A robot wrist bends through a hypoid gear pair whose backlash depends on how high the ring gear sits. Castings and bearings vary, so each wrist is measured at assembly and this part makes up the difference. Datum: the gear's axis.
- Below: a bearing's inner ring, 35 mm bore, 60 outside.
- Above: the gear's hub, 35 mm bore, 56 outside.
- Through all three: eight M4 screws on a 45 mm circle, the first at 22.5°, and two 4 mm dowels on the same circle at 90° and 270°.
- Gap to fill: 0.25 to 0.75 mm, to the nearest 0.05.
- The dowels carry the torque; this part sees only the screws' clamping. It runs in grease.
- 150 wrists a year, one each.

The gap spans 0.5 mm in steps of 0.05, so this is a set of eleven thicknesses of one shape. Laser-cutting suits that: the same program cuts every thickness from cold-rolled shim steel, and no tool has to be made. Each piece is deburred, because a burr could lift the gear by more than one step.

The ring is 56 mm outside, to match the gear's hub, so the clamping passes straight through it. Its 35.4 mm bore stays clear of whatever the bearing and gear sit on.

All ten holes are 4.5 mm, including those for the 4 mm dowels. The dowels then pass with 0.25 mm of room all round, so the thin sheet takes none of the torque. The closest screw and dowel holes are 8.8 mm apart, which leaves 4.3 mm of steel between them.

The model, in CadQuery:

```python
"""Ring shim. Sets the ring gear's height, and so its backlash: cut 0.25 to 0.75 thick in steps of 0.05, and picked from the depth measured between
pinion bore and bearing, less the mounting distance marked on the gear."""

import cadquery as cq

CLEAR = {3: 3.4, 4: 4.5, 5: 5.5, 6: 6.6, 8: 9, 10: 11, 16: 17.5}
SHIM = 0.5  # thickness; drawn at its middle size, and picked at assembly to set the gears' mesh

BEND_BEARING = (35, 95, 15)
BEND_INNER_SCREWS = (45, 8, 22.5)  # circle, count, start angle
BEND_DOWELS = (45, 2, 90)

part = cq.Workplane("XY").circle(56 / 2).circle((BEND_BEARING[0] + 0.4) / 2).extrude(SHIM)

for circle, count, start in (BEND_INNER_SCREWS, BEND_DOWELS):
    holes = cq.Workplane("XY").polarArray(circle / 2, start, 360, count).circle(CLEAR[4] / 2).extrude(SHIM)
    part = part.cut(holes)

result = part
```
